- Job: motor housing of a hollow robot joint drive, Ø88 outside. 120,000 a year.
- Datum: the reducer's rear face. Distances run backward from it.
- Reducer: Ø88, with a recess Ø67 and 1.7 deep in that face. Inside it, room Ø38 about the axis for a bearing carrier, 7.8 deep from that face.
- Rotor bearing 6804 (20 × 32 × 7): its rear face lies at 0, the rest inside the reducer.
- Stator: Ø70, stack from 7.5 to 17.5. Its windings, Ø65.5, reach 5 mm further each way. The air gap to the rotor is 0.5 mm.
- Inverter board: Ø71.8, its front face at 23.5.
- End cap: rim pressed in behind the board. The drive ends at 33.
- Four M5 tie bolts on Ø80 run through everything and clamp it to the robot's frame.
- Torque through the housing: 150 N m peak. The stator's heat must get out.

The housing lines up rotor and stator, carries the joint's torque and sheds the motor's heat. Aluminium suits all three. The wall is 9 mm thick, because the tie bolts run inside it. Pressure die casting traps gas in walls like that, so I use gravity die-cast A356 and turn it from both ends.

At the front a 3 mm web carries a hub, Ø36, that reaches into the reducer and seats the bearing. A lip of 29 mm bore stops the outer ring. A spigot of 67.02 mm presses into the reducer's recess and centres the two units.

From the rear the bores step down: 72 for board and cap, 70.06 for the stator, 67 in front of it. Each step is a stop, so nothing has to be measured at assembly. The 0.06 mm on the stator's diameter, 0.03 mm all round, is for adhesive, which also carries heat.

The bolt holes are 5.2 mm. They leave 1.4 mm of metal to the outside and to the board's bore.

CAD program (build123d, mm):

```python
"""Large housing. Holds the stator, the rear bearing and the board; its spigot centres it in the circular spline.
z = 0 is the drive's output face. The datum, the reducer's rear face, lies at z = -33, and backward is -z."""

import math
from dataclasses import dataclass
from build123d import *

LEAD_IN = 0.4
TIGHT = 0.02
BOND = 0.06
BEARINGS = {"6804": (20, 32, 7), "6802": (15, 24, 5), "6800": (10, 19, 5), "3200": (10, 30, 14)}


@dataclass(frozen=True)
class Drive:
    """One size of the hollow rotary drive. Its output face is z = 0 and its motor lies toward -z"""
    name: str
    d: float
    length: float
    nose_d: float  # outer ring of the crossed roller bearing
    nose: float
    hub_d: float  # its inner ring, the output flange
    hub: float
    gear_size: int
    gear_d: float  # pitch circle of the strain wave gear
    gear: float  # output face to the circular spline's back
    spline: float
    motor_d: float
    stack: float
    winding: float
    gap_d: float
    rotor_bore: float
    bearing: str
    shaft_bore: float
    tube_d: float
    screw: int
    screw_length: int
    grip: float  # of a link under the heads of the output screws
    out_count: int
    out_pcd: float
    tie_pcd: float
    plate: float  # thickness of the flange that the tie bolts go into
    board_d: float
    cap_bore: float
    amps: int  # from the bus, at its peak
    motor_torque: float
    rated: float
    peak: float
    speed: float

    shaft_d = property(lambda s: BEARINGS[s.bearing][0])
    pilot = property(lambda s: BEARINGS[s.bearing][1])
    bearing_width = property(lambda s: BEARINGS[s.bearing][2])
    tie_length = property(lambda s: s.length - s.nose + s.plate)
    tie = property(lambda s: s.tie_pcd / 2 * math.sqrt(0.5))
    tie_hole = property(lambda s: s.screw + 0.2)
    spigot_d = property(lambda s: s.gear_d + 4)
    stack_z = property(lambda s: -s.gear - WEB - 1 - s.winding)
    board_z = property(lambda s: s.stack_z - s.stack - s.winding - 1)
    socket_z = property(lambda s: s.board_z - BOARD - 1.5)
    coil_r = property(lambda s: (s.motor_d + s.gap_d) / 4)
    socket_r = property(lambda s: s.board_d / 2 - 8)


LARGE = Drive("Large", d=88, length=66, nose_d=70, nose=8, hub_d=55, hub=12, gear_size=25, gear_d=63, gear=33, spline=11,
              motor_d=70, stack=10, winding=5, gap_d=51, rotor_bore=40, bearing="6804", shaft_bore=17, tube_d=15,
              screw=5, screw_length=12, grip=4, out_count=6, out_pcd=44, tie_pcd=80, plate=7, board_d=72, cap_bore=24,
              amps=12, motor_torque=0.75, rated=56, peak=150, speed=330)
WEB = 1.5
BOARD = 1.2


def outline(points, radius=0):
    """A polygon that faces +z, with rounded corners if a radius is given."""
    area = sum(a[0] * b[1] - b[0] * a[1] for a, b in zip(points, [*points[1:], points[0]]))
    face = Face(Wire.make_polygon(points if area > 0 else points[::-1]))
    return face.fillet_2d(radius, face.vertices()) if radius else face


def chamfered(profile):
    """A profile's corners (diameter, z); a third number chamfers that corner."""
    points = []
    for before, corner, after in zip(profile[-1:] + profile[:-1], profile, profile[1:] + profile[:1]):
        a, b, c = (Vector(p[0] / 2, p[1]) for p in (before, corner, after))
        points += [b + (p - b).normalized() * corner[2] for p in (a, c)] if len(corner) > 2 else [b]
    return [(2 * p.X, p.Y) for p in points]


def turned(*profile):
    """A piece of revolution about z."""
    with BuildPart() as piece:
        with BuildSketch(Plane.XZ):
            add(outline([(d / 2, z) for d, z in chamfered(profile)]))
        revolve(axis=Axis.Z)
    return piece.part


def housing_profile(size):
    front, hub = -size.gear, size.pilot + 4
    top = front + size.bearing_width
    return [(size.pilot, top, LEAD_IN), (hub, top), (hub, front + WEB), (size.spigot_d + TIGHT, front + WEB, LEAD_IN), (size.spigot_d + TIGHT, front),
            (size.d, front, LEAD_IN), (size.d, -size.length, LEAD_IN), (size.board_d, -size.length, LEAD_IN), (size.board_d, size.board_z),
            (size.motor_d + BOND, size.board_z), (size.motor_d + BOND, size.stack_z), (size.motor_d - 3, size.stack_z), (size.motor_d - 3, front - WEB),
            (size.pilot - 3, front - WEB), (size.pilot - 3, front), (size.pilot, front)]


size = LARGE

with BuildPart() as housing:
    add(turned(*housing_profile(size)))
    with PolarLocations(size.tie_pcd / 2, 4, 45):
        Hole(size.tie_hole / 2, 2 * size.length)

result = housing.part
```
